- Carries three bristle tufts that sweep dirt from walls toward a floor robot's inlet.
- Datum: floor on the brush's upright axis; z up.
- Drive: a 5 mm square shaft from above, ending at z 7.5, with an M3 thread in its end. 180 rpm, 0.03 N m, 0.1 N m when jammed.
- Tufts: bought, 120 degrees apart, roots 5 wide and 2 thick at z 5.5 to 7.5, starting 10.5 from the axis. They slope down to the floor at radius 66.
- Above: the robot's underside at z 12. Screw heads hang from it to z 10.6, from 16 off the axis outward.
- Beside: a pressed-in bumper brings the robot's rim to about 22 from the axis. Nothing hard may reach past it.
- The owner changes it at home with one screwdriver.
- Carpet edges, cables and hair will pass under it.
- 60,000 a year, plus spares.

This is a wearing part that owners replace, so it should be cheap: one ABS moulding with no inserts. Three arms reach 20 mm from the axis. That supports each tuft over its first 9.5 mm and still keeps hard plastic inside the pressed bumper.

Each arm is 8 mm wide with a channel 5.1 mm wide and 2 mm deep, open below. The tufts are glued in from there, and the mould needs no slides.

The square socket is 4.1 mm deep and tapers from 5.1 mm to almost the shaft's size, so the hub goes on easily and ends up without rattle. One screw from below holds it, with its head sunk in the hub. The middle of the underside narrows, 35 degrees off upright, down to z 3.5, so cables and carpet edges slide off. A ring-shaped hollow round the socket keeps the middle from becoming a thick lump that would sink as it cools.

The part in CadQuery (millimetres):

```python
"""Side brush hub."""

import math

import cadquery as cq

DRAFT, DEEP_DRAFT = 1, 0.6
CLEAR_D = 3.2
BELLY = 12
SIDE_BRUSH_ARMS = (90, 210, 330)
SIDE_ARM_R = 20
TUFT_ROOT = 10.5


def level(z):
    return cq.Workplane("XY", origin=(0, 0, z))


# disc with three arms
hub = level(5.5).circle(10).extrude(3.5, taper=DRAFT)
arm = level(5.5).center(SIDE_ARM_R / 2, 0).rect(SIDE_ARM_R, 8).extrude(3.5, taper=DRAFT)
for a in SIDE_BRUSH_ARMS:
    hub = hub.union(arm.rotate((0, 0, 0), (0, 0, 1), a))

# conical underside
r_bottom = 10 - 2 * math.tan(math.radians(35))
underside = (
    cq.Workplane("XZ")
    .polyline([(0, 3.5), (r_bottom, 3.5), (10, 5.5), (0, 5.5)])
    .close()
    .revolve(360, (0, 0), (0, 1))
)
hub = hub.union(underside)

# central boss
hub = hub.union(level(9).circle(5).extrude(BELLY - 0.4 - 9, taper=DRAFT))

# tuft slots under the arms
tuft = cq.Workplane("XY").box(
    SIDE_ARM_R + 1 - (TUFT_ROOT - 0.1), 5.1, 2, centered=(False, True, False)
).translate((TUFT_ROOT - 0.1, 0, 5.5))
for a in SIDE_BRUSH_ARMS:
    hub = hub.cut(tuft.rotate((0, 0, 0), (0, 0, 1), a))

# ring groove around the boss
inset = 3.5 * math.tan(math.radians(DRAFT))
groove = (
    cq.Workplane("XZ")
    .polyline([(5.2, 9), (8, 9), (8 - inset, 5.5), (5.2 + inset, 5.5)])
    .close()
    .revolve(360, (0, 0), (0, 1))
)
hub = hub.cut(groove)

# square shaft socket, screw head recess and screw hole
hub = hub.cut(level(BELLY - 0.4).rect(5.1, 5.1).extrude(7.5 - (BELLY - 0.4), taper=DEEP_DRAFT))
hub = hub.cut(level(3.5).circle(6.2 / 2).extrude(2.5))
hub = hub.cut(level(6).circle(CLEAR_D / 2).extrude(1.5))

result = hub
```
